Two batteries lie side by side on the floor of a backpack and must stay there when the wearer stumbles. Two equal clamps hold them; design the clamp.

- Across the pack, the batteries fill 85 mm either side of the middle. Both reach 42 mm above the floor, and together they weigh 1.69 kg.
- The floor is the pack's panel at the wearer's back, and stands nearly upright in use. Hook and loop tape under the batteries, counted in the 42 mm, keeps them from sliding along it; the clamps keep them from lifting off.
- The floor has a hole for an M4 screw 100 mm either side of the middle. The screws come from below, and their nuts, 7 mm across flats, are tightened from above.
- A foam strip, 20 mm wide and 3 mm thick, goes between clamp and batteries and should be squeezed to 2 mm.
- Load: five times the batteries' weight, lifting off the floor, shared by both clamps.
- The batteries have soft sleeves that must not be cut.
- Yearly need: 80.

A strip bent to a hat section spans both batteries and stands on two feet. Its underside lies 44 mm above the floor: 42 for the batteries and 2 for the squeezed foam. The feet, not the batteries, therefore take the screws' pull.

Each clamp holds 1.69 x 9.81 x 5/2 = 41 N. Over the 176 mm between the legs, taken as freely supported, the moment is 41 x 176/8 = 900 N mm. A strip of 20 x 1.52 mm then sees about 117 MPa, which 5052-H32 bears. This alloy also bends without cracking.

The legs stand 2.2 mm clear of the batteries, so nothing rubs on the sleeves. All four bends have an inside radius of 1.9 mm. The feet run out to 109 mm, with a 4.5 mm hole at 100, far enough from the bend for the nut to lie flat. The blank is laser-cut with its holes, rounded by 0.3 mm on all its outer edges, then bent. The foam is no wider than the strip, so edges left sharp could cut a sleeve as the clamp goes on or the foam gives. The holes lie under the nuts and are only deburred.

The model, in CadQuery:

```python
"""Battery clamp. X runs across the pack from its middle, Y up from the floor, and Z along the strip's width from its middle."""

import cadquery as cq

BATTERY = (150, 135, 42)
RESERVE = (105, 35, 42)
CLAMP_T = 1.52
CLAMP_FOOT = 100
CLAMP_EDGE = 0.3  # rounded on the flat blank, so that no edge cuts a battery's sleeve
CLEAR = {2.5: 2.9, 3: 3.4, 4: 4.5, 5: 5.5, 6: 6.6}

CLAMP_HALF = (BATTERY[1] + RESERVE[1]) / 2 + 3
CLAMP_TOP = BATTERY[2] + 2 + CLAMP_T / 2

end = CLAMP_FOOT + 9
inside, outside = CLAMP_HALF - CLAMP_T / 2, CLAMP_HALF + CLAMP_T / 2
under, over = CLAMP_TOP - CLAMP_T / 2, CLAMP_TOP + CLAMP_T / 2

clamp = (
    cq.Workplane("XY")
    .polyline([
        (-end, 0), (-inside, 0), (-inside, under), (inside, under), (inside, 0), (end, 0),
        (end, CLAMP_T), (outside, CLAMP_T), (outside, over), (-outside, over), (-outside, CLAMP_T), (-end, CLAMP_T),
    ])
    .close()
    .extrude(10, both=True)
    # the bends, first their inner faces and then their outer ones
    .edges("|Z and (not (<X or >X or <Y or >Y))").fillet(1.25 * CLAMP_T)
    .edges("(|Z and (<Y or >Y)) and (not (<X or >X))").fillet(2.25 * CLAMP_T)
    # both sides and both ends, but not the lines where bends begin
    .edges("(not |Z) or <X or >X").fillet(CLAMP_EDGE)
    .copyWorkplane(cq.Workplane("ZX", origin=(0, CLAMP_T, 0)))
    .pushPoints([(0, -CLAMP_FOOT), (0, CLAMP_FOOT)])
    .hole(CLEAR[4])
)

result = clamp
```
